- Front half of a toy robot's left arm, fixed in one pose with a closed fist. A child turns the arm at the shoulder, and friction must hold it.
- Datum: the shoulder's centre on the torso's outer face, in the plane where the arm's halves meet.
- Torso: a round hole of 14.2 mm in a 2.6 mm wall. Over its outer 0.7 mm the hole flares to 15.6 mm. Its axis runs inward and 10 degrees downward. The torso is itself split in front and back halves, which close round the arm.
- Friction: a rubber ring, 14 mm bore and 2 mm cord, lies against the inside of that wall and needs to be squeezed by a fifth.
- Back half: seats 4.6 mm wide and 1.7 mm deep at 10.6 mm out and 1.5 mm up, and at 43.1 mm out and 37.5 mm down. Screws of 2.6 × 8 come from behind.
- Load: 90 N down on the fist, 41.6 mm out and 64 mm down.
- 100,000 a year.

The shoulder decides this piece. Each half of the arm forms half of a round peg, 14 mm thick with a 9.4 mm bore, and half of a 19.5 mm flange, 2.2 mm thick. The torso closes round the peg, so the arm turns but cannot come out. The flange stands 1.6 mm from the torso's wall and squeezes the 2 mm ring by a fifth.

90 N on the fist bends the peg with 90 × 41.6 = 3,740 N mm. Over a section modulus of 215 mm³ that is 17 MPa, and I estimate 33 MPa at the root. So the root has a small cone, and the wall behind it is 2.2 mm thick with two ribs, against 1.3 mm in the rest of the arm.

The piece is moulded in white ABS. Two bosses end in 4.4 mm spigots that locate the back half. Armour, forearm guard and finger steps all face the mould's opening and need no slide.

CAD program (build123d, mm):

```python
"""Left arm front.

x counts outward from the robot's middle, z up from the floor, and y backward from the plane where the arm's halves meet.
The shoulder's centre, the brief's datum, lies at (30.4, 0, 183.5).
"""

import math
from bisect import bisect
from collections import namedtuple
from functools import cache
from itertools import accumulate
from build123d import *

WALL, LIMB_WALL = 1.5, 1.3
DRAFT = 1.0  # degrees
PLAY = 0.2  # between mouldings that move or drop into each other
LEAD = 0.4  # chamfer that leads a spigot, peg or pin into its seat
LAP = 1.0  # the bodies of a half shell start this far behind its parting
PILOT_D = 2.1
CLEAR_D = 2.9
BOSS_D = 5.5
WELL_D, WELL_BOSS_D = 5.6, 8.0
SPIGOT_D, SPIGOT_H = 4.4, 1.6
SEAT = SPIGOT_H + WALL  # from the joint to the face under the screw's head
RECESS = 0.4
JOINT_WALL = 2.6  # thickness of the torso's wall round the peg
SHOULDER_AT, SHOULDER_TILT = (30.4, 183.5), 10
SHOULDER = Pos(SHOULDER_AT[0], 0, SHOULDER_AT[1]) * Rot(Y=90 - SHOULDER_TILT)  # z runs outward, x downward
PEG_D, PEG_BORE, PEG_FLANGE, PEG_ROOT, SHOULDER_GAP = 14.0, 9.4, (19.5, 2.2), 0.6, 0.05  # the flange's diameter and thickness, and the blend at the peg's root
SHOULDER_WALL, SHOULDER_RIB = 2.2, (6.0, 1.1, 7.5)  # the wall that carries the peg, and place, thickness and depth of the ribs behind it
FRICTION_GAP = 1.6
COLLAR = ((-1, -18.2, 18.2, 16), (1.5, -18.9, 18.9, 16.7), (3, -18.6, 18.6, 16.4), (4.2, -16.6, 16.6, 14.4))
ARMOUR = ((-1, -15.8, 17, 14), (3, -16.8, 17.6, 14.3), (9, -19.6, 18.3, 14.6), (13, -20.5, 18, 14.6), (18, -20.7, 14.6, 14.3), (26, -19.2, 5.8, 12.8), (31.5, -16, 0, 10),
          (34.5, -11.5, -2.4, 6), (36, -7.6, -3.8, 2))
ARMOUR_FULL, ARMOUR_STEP = 0.3, 1.1
ARMOUR_PLATE = ((30, 171), (38, 171.3), (42.5, 173.5), (45, 178), (46.3, 190), (48.5, 193.5), (53, 196.5), (60.5, 200.6), (66, 202.5), (66, 215), (25, 215))
ARMOUR_STUD, ARMOUR_STUD_D, ARMOUR_DIMPLE = (50, -14.6, 187.8), 3.8, 0.7  # its face, and the depth of the dimple in it
UPPER_ARM, UPPER_ARM_D = ((48, 188), (75.5, 161)), 20.0
ARM_PAD = ((66.3, 181.5), (72.3, 175.5), 3.4)
ELBOW_AT, ELBOW_D = (66.2, 167.2), 21.6
FOREARM = ((133, 61.5, 83, 11), (138, 60, 85, 12.3), (146, 58.3, 88, 13.6), (154, 59, 88.9, 13.8), (160, 60, 88.9, 13.4), (168, 62, 87.6, 12.2), (175, 65, 83.6, 9.5))
FOREARM_TOP, FOREARM_SLOPE = (61, 157.4), 33
FOREARM_GROOVE = ((78.4, 166.5), (78.4, 160), (68, 152.6), (67.2, 153.6), (76.2, 160.8), (76.2, 165))
CUFF_AT, CUFF_D, CUFF_H = (71.9, 133.2), 26.4, 7.4
FIST = ((111.2, 70, 74, 2), (111.7, 66.5, 77.5, 6.5), (113, 64, 80, 9.5), (117.5, 62, 82.2, 11.6), (125, 62, 82.5, 11.6), (133.5, 63.2, 81.2, 9.4))
FINGERS = ((60.8, 110.6, 7.6), (59.6, 109.6, 3.8))  # inner face, underside and depth of each step
FINGER_SIZE, FINGER_R, FINGER_EDGE = (17, 12), 5.5, 2.2
THUMB = (59.8, 122.8, 11.0)
THUMB_SIZE, THUMB_R = (12, 7.4), 3.3
FIST_DISH, FIST_DISH_R = (72, -10.8, 119.5), 9.0  # its deepest place and its radius
ARM_SCREWS = ((41, 185), (73.5, 146))
DIMPLE_R = 1.6
LED_D = 4.8
LED_FLANGE_D = 5.8
LED_FLANGE_H = 1.0
LAMP_POST_Y = 4.0


def sin(degrees):
    return math.sin(math.radians(degrees))


def cos(degrees):
    return math.cos(math.radians(degrees))


def tan(degrees):
    return math.tan(math.radians(degrees))


def spaced(rows):
    """The run along the rows' outline up to each of them."""
    return [0, *accumulate(math.hypot(b[0] - a[0], max(abs(v - u) for u, v in zip(a[1:], b[1:]))) for a, b in zip(rows, rows[1:]))]


def smoothed(rows, count):
    """Rows at even steps, on curves that pass through the given ones and never overshoot them."""
    run = spaced(rows)
    rates = [[(v - u) / (t - s) for u, v in zip(a, b)] for a, b, s, t in zip(rows, rows[1:], run, run[1:])]
    slopes = [rates[0], *([2 * p * q / (p + q) if p * q > 0 else 0 for p, q in zip(a, b)] for a, b in zip(rates, rates[1:])), rates[-1]]
    out = []
    for i in range(count):
        s = run[-1] * i / (count - 1)
        k = min(bisect(run, s), len(rows) - 1) - 1
        h = run[k + 1] - run[k]
        t = (s - run[k]) / h
        out.append([(1 + 2 * t) * (1 - t) ** 2 * a + t * (1 - t) ** 2 * h * p + t * t * (3 - 2 * t) * b + t * t * (t - 1) * h * q
                    for a, b, p, q in zip(rows[k], rows[k + 1], slopes[k], slopes[k + 1])])
    return out


def rolled(rows, inset):
    """The rows that a ball of that radius leaves when it rolls inside them; outside them if the inset is negative."""
    fine, way, out = smoothed(rows, 400), math.copysign(1, inset), []
    for step in range(61):
        s = rows[0][0] + inset + (rows[-1][0] - rows[0][0] - 2 * inset) * (1 - cos(3 * step)) / 2
        near = [(r, math.sqrt(max(inset ** 2 - (r[0] - s) ** 2, 0))) for r in fine if abs(r[0] - s) <= abs(inset) + 1e-6]
        row = (s, *(side * way * min(side * way * r[i] - reach for r, reach in near) for i, side in ((1, -1), (2, 1), (3, 1))))
        if row[2] - row[1] > 2 and row[3] > 1:
            out.append(row)
    return out


def section(s, x0, x1, depth, full):
    """Half an oval in front of the parting. full: 0 an ellipse, 1 a cushion."""
    rise, flat = 0.63 + 0.37 * full, 0.5 + 0.5 * full
    poles = ((1, 0), (0.985, rise), (flat, 1.6 - rise / 2))
    points = [((x0 + x1) / 2 + u * (x1 - x0) / 2, LAP - v * (depth + LAP), s) for u, v in (*poles, *((-u, v) for u, v in poles[::-1]))]
    return Wire([Edge.make_bezier(*points), Edge.make_line(points[-1], points[0])])


@cache
def body(rows, inset=0.0, full=0.0):
    """The front half of a smooth body along z, or the same so much smaller all round."""
    count = min(max(round(spaced(rows)[-1] / 3), 9), 22)
    return Solid.make_loft([section(*row, full) for row in smoothed(rolled(rows, inset) if inset else rows, count)])


def face_at(x, z, direction, inset=0.0, draft=DRAFT):
    """A flat face of a front shell through (x, z) that looks along direction (degrees from +x toward +z), with its draft."""
    normal = Vector(cos(direction) * cos(draft), -sin(draft), sin(direction) * cos(draft))
    return Plane(Vector(x, 0, z) - normal * inset, z_dir=normal)


def trimmed(shape, *planes):
    """What lies behind all of these planes."""
    for plane in planes:
        shape = shape.split(plane, Keep.BOTTOM)
    return shape


def both_sides(half):
    """The corners of an outline that is symmetric about x = 0, from those on its right."""
    return (*half, *((-x, z) for x, z in half[::-1] if x))


def outline(points, radius=0.0, grow=0.0):
    """A polygon with rounded corners."""
    turning = sum(a[0] * b[1] - b[0] * a[1] for a, b in zip(points, (*points[1:], points[0])))
    with BuildSketch() as sketch:
        Polygon(*(points if turning > 0 else points[::-1]), align=None)
        if radius:
            fillet(sketch.vertices(), radius)
        if grow:
            offset(amount=grow)
    return sketch.sketch


def along_y(sketch, y0=2 * LAP, y1=-60.0, taper=0.0):
    """A sketch in (x, z), drawn out from y0 to y1."""
    with BuildPart() as prism:
        extrude(Plane.XZ.offset(-y0) * sketch, amount=abs(y1 - y0), dir=(0, math.copysign(1, y1 - y0), 0), taper=taper)
    return prism.part


def sunk(rows, depth, sketch, full=0.0):
    """What a recess of that depth takes from a body."""
    return along_y(sketch, -LAP) - body(rows, depth, full)


def post(start, end, d, taper=0.6):
    """A round post or core pin that is d across at start and widens toward end by its draft."""
    start, way = Vector(start), Vector(end) - Vector(start)
    plane = Plane(start, z_dir=way) if abs(way.Y) > 1e-6 else Plane(start, x_dir=(0, 1, 0), z_dir=way)
    return Solid.make_cone(d / 2, d / 2 + way.length * tan(taper), way.length, plane) if taper else Solid.make_cylinder(d / 2, way.length, plane)


def cone(start, way, d0, d1, length):
    way = Vector(way)
    return Solid.make_cone(d0 / 2, d1 / 2, length, Plane(start, z_dir=way) if abs(way.Y) > 1e-6 else Plane(start, x_dir=(0, 1, 0), z_dir=way))


def spigot(foot, tip, d, lead=LEAD, taper=0.0):
    """A round peg with a chamfered tip."""
    way = (Vector(tip) - Vector(foot)).normalized()
    neck = Vector(tip) - way * lead
    return post(neck, foot, d, taper) + cone(neck, way, d, d - 1.5 * lead, lead)


def lead_in(mouth, way, d, lead=LEAD):
    """What the chamfer takes from the mouth of a hole that runs this way."""
    return cone(mouth, way, d + 2 * lead, d - 0.2, lead + 0.1)


def pilot(mouth, end, d=PILOT_D):
    """The cored hole for a screw: a little over d at its mouth, and narrowing by its draft."""
    return post(mouth, end, d + 0.06, -0.55)


def ball(centre, radius):
    return Solid.make_sphere(radius, Plane(centre, x_dir=(0, 1, 0), z_dir=(0.6, 0, 0.8)))


def capsule(start, end, radius):
    """A round-ended pad between two (x, z) places."""
    a, way = Vector(start[0], 0, start[1]), Vector(end[0] - start[0], 0, end[1] - start[1])
    with BuildPart() as pad:
        with BuildSketch(Plane(a + way / 2, x_dir=way, z_dir=way.cross(Vector(0, 1, 0)))):
            SlotCenterToCenter(way.length, 2 * radius)
            split(bisect_by=Plane.XZ, keep=Keep.BOTTOM)
        revolve(axis=Axis(a, way))
    return pad.part


def behind(shape):
    return shape.mirror(Plane.XZ)


PARTING = Plane.XZ.reverse()  # a front shell lies behind this plane


def shoulder_face(inset=0.0):
    return face_at(*SHOULDER_AT, 180 + SHOULDER_TILT, SHOULDER_GAP + inset)


def forearm_face(inset=0.0):
    return face_at(*FOREARM_TOP, 90 + FOREARM_SLOPE, inset, 4)


def forearm(inset):
    guard = trimmed(body(FOREARM, inset), forearm_face(inset))
    return guard if inset else guard - sunk(FOREARM, RECESS, outline(FOREARM_GROOVE))


def armour_plate(inset=0.0):
    """The plate that stands on the shoulder, or the room under it."""
    plate = SHOULDER * body(ARMOUR, inset - ARMOUR_STEP, ARMOUR_FULL) & along_y(outline(ARMOUR_PLATE, 0.0, -inset), y1=-20, taper=DRAFT)
    return trimmed(plate, shoulder_face(WALL + inset * (SHOULDER_RIB[2] - WALL) / LIMB_WALL))


@cache
def arm_form(inset=0.0):
    (x0, z0), (x1, z1) = UPPER_ARM
    x, z = CUFF_AT
    with BuildPart() as arm:
        add(trimmed(SHOULDER * body(ARMOUR, inset, ARMOUR_FULL), shoulder_face(inset * SHOULDER_WALL / LIMB_WALL)))
        add(post((x0, 0, z0), (x1, 0, z1), UPPER_ARM_D - 2 * inset, 0))
        add(ball((ELBOW_AT[0], 0, ELBOW_AT[1]), ELBOW_D / 2 - inset))
        add(forearm(inset))
        add(post((x, 0, z - CUFF_H), (x, 0, z + CUFF_H), CUFF_D - CUFF_H - 2 * inset + 1, 0))
        add(Solid.make_torus((CUFF_D - CUFF_H) / 2, CUFF_H / 2 - inset, Plane((x, 0, z), x_dir=(0, 1, 0), z_dir=(0, 0, 1))))
        add(body(FIST, inset, 1.0) - ball(Vector(FIST_DISH) - Vector(0, FIST_DISH_R, 0), FIST_DISH_R + inset))
        if inset:
            add(armour_plate(inset))
            add(post((THUMB[0] + 4.2, inset - THUMB[2] + 0.8, THUMB[1] + THUMB_SIZE[1] / 2), (THUMB[0] + 4.2, LAP, THUMB[1] + THUMB_SIZE[1] / 2), THUMB_SIZE[1] - 2 * inset - 0.8))
    return arm.part


@cache
def arm_skin():
    with BuildPart() as arm:
        add(arm_form())
        add(trimmed(SHOULDER * body(COLLAR, 0.0, ARMOUR_FULL), shoulder_face()))
        add(armour_plate())
        add(capsule(*ARM_PAD))
        for (inner, under, depth), size, radius in (*((step, FINGER_SIZE, FINGER_R) for step in FINGERS), (THUMB, THUMB_SIZE, THUMB_R)):
            with BuildPart() as finger:
                with BuildSketch(Plane.XZ.offset(-LAP)):
                    with Locations((inner, under)):
                        RectangleRounded(*size, radius, align=Align.MIN)
                extrude(amount=depth + LAP, taper=DRAFT)
                fillet(finger.edges().group_by(Axis.Y)[0], FINGER_EDGE)
        add(post(ARMOUR_STUD, Vector(ARMOUR_STUD) + Vector(0, 2, 0), ARMOUR_STUD_D, 25))
        add(cone(ARMOUR_STUD, (0, 1, 0), 1.6 * DIMPLE_R, DIMPLE_R / 2, ARMOUR_DIMPLE), mode=Mode.SUBTRACT)
        split(bisect_by=PARTING, keep=Keep.BOTTOM)
    return arm.part


def joint_plane(at, direction, depth=0.0):
    """A plane across a peg that goes into the torso at this (x, z) along direction."""
    way = Vector(cos(direction), 0, sin(direction))
    return Plane(Vector(at[0], 0, at[1]) + way * depth, x_dir=(-way.Z, 0, way.X), z_dir=way)


Joint = namedtuple("Joint", "at direction size sides bore flange_d flange_t length")
SHOULDER_JOINT = Joint(SHOULDER_AT, 180 + SHOULDER_TILT, PEG_D, 0, PEG_BORE, *PEG_FLANGE, JOINT_WALL + FRICTION_GAP + PEG_FLANGE[1])


def peg_shank(joint, start, end, grow=0.0):
    """Round where it turns, six-sided where it is keyed."""
    with BuildPart() as shank:
        with BuildSketch(joint_plane(joint.at, joint.direction, start)):
            if joint.sides:
                RegularPolygon(joint.size / 2 + grow, joint.sides, major_radius=False)
            else:
                Circle(joint.size / 2 + grow)
        extrude(amount=end - start)
    return shank.part


def on_peg(joint, depth):
    return joint_plane(joint.at, joint.direction, depth).origin


def peg_rod(joint, d, start, end):
    return post(on_peg(joint, start), on_peg(joint, end), d, 0)


def peg(joint):
    """The front half of a flanged peg that the torso's halves trap."""
    flange = trimmed(peg_rod(joint, joint.flange_d, 0, 2 * joint.length),
                     face_at(*joint.at, joint.direction, -joint.length), face_at(*joint.at, joint.direction + 180, joint.length - joint.flange_t))
    return trimmed(peg_shank(joint, -1, joint.length - 0.5) + flange, PARTING)


def peg_bore(joint):
    return peg_rod(joint, joint.bore, -2 * WALL, joint.length + 1)


def shoulder_blend(grow=0.0):
    """The cone at the root of the arm's peg, or the room for it in the torso."""
    start, end = on_peg(SHOULDER_JOINT, -0.5), on_peg(SHOULDER_JOINT, PEG_ROOT + 0.2)
    return cone(start, end - start, PEG_D + 2 * (PEG_ROOT + 0.5 + grow), PEG_D + 2 * (grow - 0.2), (end - start).length)


def skin_y(shape, x, z):
    """Where a front half's surface lies at (x, z)."""
    return min(point.Y for point, _ in shape.find_intersection_points(Axis((x, -60, z), (0, 1, 0))))


def inward(places, d, y):
    """Posts that stand out from a front half's wall as far as y."""
    return [post((x, y, z), (x, -45, z), d) for x, z in places]


def front_shell(skin, room, screws, pads=()):
    """A front half with its screw bosses, whose spigots locate the back half."""
    with BuildPart() as shell:
        add(skin)
        add(room.cut(*inward(screws, BOSS_D, 0), *pads), mode=Mode.SUBTRACT)
        add([spigot((x, 0, z), (x, SPIGOT_H, z), SPIGOT_D) for x, z in screws])
        add([pilot((x, SPIGOT_H, z), (x, skin_y(room, x, z) + 1, z)) for x, z in screws], mode=Mode.SUBTRACT)
    return shell.part


def spigot_seat(at, way, play=PLAY):
    """The seat for a spigot in a face at this place, with its lead-in and the screw's hole."""
    at, way = Vector(at), Vector(way)
    return [post(at, at + way * (SPIGOT_H + 0.1), SPIGOT_D + play, 0), lead_in(at, way, SPIGOT_D + play), post(at, at + way * 2 * SEAT, CLEAR_D, 0)]


def screw_well(at, way, length=45.0):
    """The hole through a hollow post whose end lies at this place: the spigot's seat, and the well for the screw's head."""
    at, way = Vector(at), Vector(way)
    return [*spigot_seat(at, way), post(at + way * SEAT, at + way * length, WELL_D, 0.6)]


def back_shell(skin, room, screws, lamp_z=None, pads=()):
    """A back half, still facing forward, with its screw wells and the post that holds a lamp."""
    posts = [*inward(screws, WELL_BOSS_D, 0), *(inward([(0, lamp_z)], LED_FLANGE_D + 2.4, -LAMP_POST_Y) if lamp_z else []), *pads]
    with BuildPart() as shell:
        add(skin)
        add(room.cut(*posts), mode=Mode.SUBTRACT)
        for x, z in screws:
            add(screw_well((x, 0, z), (0, -1, 0)), mode=Mode.SUBTRACT)
        if lamp_z:
            add(post((0, 0, lamp_z), (0, -LAMP_POST_Y - LED_FLANGE_H, lamp_z), LED_FLANGE_D + 0.1, 0), mode=Mode.SUBTRACT)
            add(post((0, skin_y(room, 0, lamp_z) + 0.6, lamp_z), (0, 0, lamp_z), LED_D - 0.5, 0.6), mode=Mode.SUBTRACT)
            add(along_y(outline(both_sides(((1.9, lamp_z), (1.9, lamp_z - 6)))), 0, -LAMP_POST_Y - 7, DRAFT), mode=Mode.SUBTRACT)
    return shell.part


@cache
def arm_half(front):
    place, thickness, depth = SHOULDER_RIB
    ribs = [SHOULDER * along_y(outline(((x - thickness / 2, 0), (x + thickness / 2, 0), (x + thickness / 2, depth), (x - thickness / 2, depth))), 0, -20, -0.55) for x in (place, -place)]
    with BuildPart() as arm:
        add((front_shell if front else back_shell)(arm_skin(), arm_form(LIMB_WALL), ARM_SCREWS, pads=ribs))
        add([peg(SHOULDER_JOINT), trimmed(shoulder_blend(), PARTING)])
        add(peg_bore(SHOULDER_JOINT), mode=Mode.SUBTRACT)
    return arm.part if front else behind(arm.part)


result = arm_half(True)
```
